- Closes the shaft end of a servo motor, holds its front bearing and bolts it to the machine. z runs from the mounting face into the motor, in mm.
- Machine: 60 square face; four M5 bolts on a 70 circle, on the diagonals; pilot 50 h7 from z -3 to 0.
- Bearing 15 x 32 x 9 at z 3.5 to 12.5, a slip fit held with retaining compound, with a 1.2 thick bore circlip behind it. A shaft circlip 21.5 across turns at z 2.5 to 3.5.
- Shaft seal 24 x 5 at z -3 to 2.
- Frame from z 11: 60 square, 10 x 10 corner flutes, bore 56 x 2.8 deep, O-ring of 1 mm cord. Four M3 screws on a 63.6 circle, first at 58°, end at z 5.5.
- Winding insulators start at z 16.5; pegs at radius 25 to 26.2 reach z 14.9.
- Bearing load 351 N across, 98 N rearward. Torque 3.82 N m.
- IP65, about 100 °C. 50,000 a year.

At 50,000 a year this shape pays for a die, so it is cast in A380. The fits are then turned (pilot, seal seat, bearing seat and the spigot for the frame), and the M3 holes are drilled and tapped.

The flange is 7 mm thick. Behind it the outline follows the frame's flutes, so the M5 heads have room. The bearing sits in a 38 mm hub with a wall of 3 mm, or about 2.2 mm at the circlip groove. The shoulder in front is relieved to 28 mm, so it touches the outer ring only, and a 22.6 mm throat clears the shaft circlip.

A ring-shaped hollow round the hub and four pockets in the pilot keep thick lumps out of the casting. They leave 3 mm between them, and four 2 mm ribs tie hub to wall. The hub ends at z 15.5, 1 mm short of the winding's insulators.

The O-ring groove leaves 0.8 mm for the 1 mm cord. The M3 holes are blind, with 5.5 mm of thread in use, so the mounting face stays closed.

The model, in CadQuery:

```python
"""Front shield."""

import math
import cadquery as cq

SQUARE, FLANGE_T, FLANGE_R = 60, 7, 4.5
BOLT_CIRCLE, BOLT_HOLE = 70, 5.8
PILOT_D, PILOT_H = 50, 3
FLAT_W, FLUTE_R, EDGE_R = 40, 5, 1.5
FRAME_AT = 11
SCREW_CIRCLE, COVER_SCREW_ANGLE = 63.6, 32
TIE_SCREW_ANGLE = 90 - COVER_SCREW_ANGLE
M3 = 3
M3_CORE = 2.5
DRAFT, CORE_DRAFT, LEAD_IN, SLIP, BOND_GAP = 1, 3, 0.4, 0.03, 0.02
REGISTER_D = 56
SPIGOT_L = 2.6
SPIGOT_D = REGISTER_D - SLIP
GROOVE_D = 54.4
GROOVE_W = 1.3
GROOVE_FROM = 0.4
HOLLOW_D = 52
FRONT_FLOOR = 2.5
CAST_R = 1.2
FRONT_HUB_D = 38
FRONT_HUB_AT = 15.5
RIB_T, RIB_AT = 2, 9
PILOT_POCKET_CIRCLE, PILOT_POCKET_W, PILOT_POCKET_ARC, PILOT_POCKET_DEPTH = 36.5, 6, 52, 2.5
TIE_TAP_DEPTH = 6.5
TIE_DRILL_DEPTH = 8.2
FRONT_BEARING = (15, 32, 9)
FRONT_BEARING_AT = 3.5
SEAL_D = 24
SEAL_W = 5
FRONT_THROAT_D = 22.6
RELIEF_D = 28
RELIEF_DEPTH = 0.5
CIRCLIP_GROOVE_D = 33.7
CIRCLIP_GROOVE_W = 1.3
CIRCLIP_AT = FRONT_BEARING_AT + FRONT_BEARING[2]


def polar(radius, angle):
    return radius * math.cos(math.radians(angle)), radius * math.sin(math.radians(angle))


def lean(height, angle=DRAFT):
    return height * math.tan(math.radians(angle))


QUARTERS = (0, 90, 180, 270)
BOLTS = [polar(BOLT_CIRCLE / 2, 45 + a) for a in QUARTERS]
TIE_SCREWS = [polar(SCREW_CIRCLE / 2, TIE_SCREW_ANGLE + a) for a in QUARTERS]


def turned(points):
    """The solid revolved from a closed section through (radius, z)."""
    return cq.Workplane("XZ").polyline(points).close().revolve(360, (0, 0, 0), (0, 1, 0))


def to_axis(points):
    """The solid between a turned contour and the axis."""
    return turned([(0, points[0][1]), *points, (0, points[-1][1])])


def ring(inside, outside, z, length):
    return turned([(inside / 2, z), (outside / 2, z), (outside / 2, z + length), (inside / 2, z + length)])


def fluted_outline():
    """The body's square, with a flute in each corner for the mounting bolts."""
    inner = FLAT_W / 2 + 1
    return (
        cq.Sketch()
        .rect(SQUARE, FLAT_W)
        .rect(FLAT_W, SQUARE)
        .clean()
        .reset()
        .vertices(">X or <X or >Y or <Y")
        .fillet(EDGE_R)
        .reset()
        .vertices(cq.selectors.BoxSelector((-inner, -inner, -1), (inner, inner, 1)))
        .fillet(FLUTE_R)
        .reset()
    )


def arc_slot(width, z):
    """The outline of a pilot pocket, centred on +x."""
    middle, half_w, half_arc = PILOT_POCKET_CIRCLE / 2, width / 2, PILOT_POCKET_ARC / 2
    end_x, end_y = polar(middle, half_arc)
    cap_x, cap_y = polar(half_w, half_arc + 90)
    return (
        cq.Workplane("XY", origin=(0, 0, z))
        .moveTo(*polar(middle - half_w, -half_arc))
        .threePointArc((end_x + cap_x, -end_y - cap_y), polar(middle + half_w, -half_arc))
        .threePointArc((middle + half_w, 0), polar(middle + half_w, half_arc))
        .threePointArc((end_x + cap_x, end_y + cap_y), polar(middle - half_w, half_arc))
        .threePointArc((middle - half_w, 0), polar(middle - half_w, -half_arc))
        .wire()
        .val()
    )


def spigot(face, way):
    """The contour of a shield's spigot, from its tip back to the joint face."""
    tip = face + way * SPIGOT_L
    return [(SPIGOT_D / 2 - LEAD_IN, tip), (SPIGOT_D / 2, tip - way * LEAD_IN), (SPIGOT_D / 2, face)]


def seat(diameter, mouth, floor):
    """The contour of a bored seat, from its chamfered mouth to its floor."""
    way = math.copysign(LEAD_IN, floor - mouth)
    return [(diameter / 2 + LEAD_IN, mouth), (diameter / 2, mouth + way), (diameter / 2, floor)]


PILOT = [(PILOT_D / 2 - LEAD_IN, -PILOT_H), (PILOT_D / 2, LEAD_IN - PILOT_H), (PILOT_D / 2, 0)]
SEAL_SEAT = seat(SEAL_D, -PILOT_H, SEAL_W - PILOT_H)
FRONT_SEAT = [*seat(FRONT_BEARING[1] + BOND_GAP, FRONT_HUB_AT, FRONT_BEARING_AT), (RELIEF_D / 2, FRONT_BEARING_AT),
              (RELIEF_D / 2, FRONT_BEARING_AT - RELIEF_DEPTH), (FRONT_THROAT_D / 2, FRONT_BEARING_AT - RELIEF_DEPTH),
              (FRONT_THROAT_D / 2, SEAL_W - PILOT_H)]

tip = FRAME_AT + SPIGOT_L
flange_outline = cq.Sketch().rect(SQUARE, SQUARE).vertices().fillet(FLANGE_R).reset()
shield = (
    cq.Workplane("XY")
    .placeSketch(flange_outline)
    .extrude(FLANGE_T, taper=DRAFT)
    .union(cq.Workplane("XY").placeSketch(fluted_outline()).extrude(FRAME_AT, taper=DRAFT))
    .union(to_axis(PILOT))
    .union(to_axis(spigot(FRAME_AT, 1)))
    .union(cq.Workplane("XY").circle(HOLLOW_D / 2 - 1).extrude(FRONT_HUB_AT))
)

# the hollow between bearing hub and wall, with four ribs
hub, wall = FRONT_HUB_D / 2, HOLLOW_D / 2
hollow = (
    turned([(hub, FRONT_HUB_AT), (hub + lean(FRONT_HUB_AT - FRONT_FLOOR, CORE_DRAFT), FRONT_FLOOR),
            (wall - lean(tip - FRONT_FLOOR, CORE_DRAFT), FRONT_FLOOR), (wall, tip), (wall, FRONT_HUB_AT)])
    .faces("<Z")
    .edges()
    .fillet(CAST_R)
)
shield = shield.cut(hollow)

spread = 2 * lean(RIB_AT - FRONT_FLOOR, CORE_DRAFT)
rib = (
    cq.Workplane("XY", origin=((hub + wall) / 2, 0, FRONT_FLOOR))
    .rect(wall - hub + spread, RIB_T + spread)
    .workplane(offset=RIB_AT - FRONT_FLOOR)
    .rect(wall - hub, RIB_T)
    .loft(ruled=True)
)
for a in QUARTERS:
    shield = shield.union(rib.rotate((0, 0, 0), (0, 0, 1), 45 + a))

# pockets that even out the pilot's wall
pocket_floor_w = PILOT_POCKET_W - 2 * lean(PILOT_POCKET_DEPTH, 2 * CORE_DRAFT)
pocket = cq.Workplane(obj=cq.Solid.makeLoft(
    [arc_slot(PILOT_POCKET_W, -PILOT_H), arc_slot(pocket_floor_w, PILOT_POCKET_DEPTH - PILOT_H)], True))
for a in QUARTERS:
    shield = shield.cut(pocket.rotate((0, 0, 0), (0, 0, 1), a))

shield = (
    shield
    .cut(to_axis([*FRONT_SEAT, *SEAL_SEAT[::-1]]))
    .cut(ring(FRONT_THROAT_D, CIRCLIP_GROOVE_D, CIRCLIP_AT, CIRCLIP_GROOVE_W))
    .cut(ring(GROOVE_D, REGISTER_D, FRAME_AT + GROOVE_FROM, GROOVE_W))
    .copyWorkplane(cq.Workplane("XY", origin=(0, 0, FRAME_AT)))
    .pushPoints(BOLTS)
    .hole(BOLT_HOLE)
    .pushPoints(TIE_SCREWS)
    .hole(M3, TIE_TAP_DEPTH)
    .pushPoints(TIE_SCREWS)
    .hole(M3_CORE, TIE_DRILL_DEPTH)
)

result = shield
```
